The sheet-steel tray under a benchtop spin coater needs identical crosswise members along its front and rear edges and between the tops of its two rear posts, 450 a year in all. Each fills the 640 mm between neighbours 30 mm square; an M6 screw on the centre line can enter each end by 14.5 mm, and M5 screws from the tray, 80 and 240 mm to either side of the middle, must find a hold in the lower ones, as must a cable clip on the rear face. When the 35 kg machine is lifted, one member carries up to 200 N spread along its length, in a clean room where developer may drip on it.

A slotted 30 x 30 profile does nearly everything here as bought: it matches its neighbours, and its slots take drop-in nuts at any position and on any side, so no cross holes are drilled. I saw 6063-T6 to 640 mm.

The slots are 6.2 mm wide between lips 3 mm thick. The central bore of 5 mm is already the core size for M6, so each end is only tapped, 18 mm deep, which leaves 3.5 mm beyond the screw's tip. All three are tapped at both ends, so one piece serves all three places.

Strength isn't critical: 200 N × 640 mm / 8 = 16 N m, over a section modulus of about 2,800 mm³, gives 6 MPa. A 10 µm anodised layer guards the surface against wear and damp, but not against developer, which is alkaline and dissolves first the layer and then the aluminium. Drips must be wiped off at once with a wet cloth, out of the slots too.

CAD program (FreeCAD, mm):

```python
"""Cross rail."""

import FreeCAD as App
import Part
from FreeCAD import Vector

TRAY_LEFT = -180
TRAY_RIGHT = 520
PROFILE, SLOT_W, SLOT_LIP, SLOT_DEEP, SLOT_ROOM, PROFILE_BORE = 30, 6.2, 3, 9.2, 16, 5  # 30 x 30, slot 6
CROSS_RAIL_L = TRAY_RIGHT - TRAY_LEFT - 2 * PROFILE
END_TAP = 18
BOTTOM = -CROSS_RAIL_L / 2
UP = Vector(0, 0, 1)


def slot():
    face, lip, floor = PROFILE / 2, PROFILE / 2 - SLOT_LIP, PROFILE / 2 - SLOT_DEEP
    half = [(face, SLOT_W / 2), (lip, SLOT_W / 2), (lip, SLOT_ROOM / 2), (SLOT_ROOM / 2 + 2, SLOT_ROOM / 2), (floor, floor - 2)]
    outline = half + [(x, -y) for x, y in half[::-1]]
    points = [Vector(x, y, BOTTOM) for x, y in outline]
    return Part.Face(Part.makePolygon(points + points[:1])).extrude(UP * CROSS_RAIL_L)


rail = Part.makeBox(PROFILE, PROFILE, CROSS_RAIL_L, Vector(-PROFILE / 2, -PROFILE / 2, BOTTOM))
rail = rail.makeFillet(2, [e for e in rail.Edges if abs(e.CenterOfMass.z) < 1])

cuts = [slot().rotated(Vector(0, 0, 0), UP, angle) for angle in (0, 90, 180, 270)]
cuts.append(Part.makeCylinder(PROFILE_BORE / 2, CROSS_RAIL_L, Vector(0, 0, BOTTOM)))
for z in (BOTTOM, CROSS_RAIL_L / 2 - END_TAP):
    cuts.append(Part.makeCylinder(3, END_TAP, Vector(0, 0, z)))  # M6
for tool in cuts:
    rail = rail.cut(tool)

result = rail.removeSplitter()
Part.show(result)
```
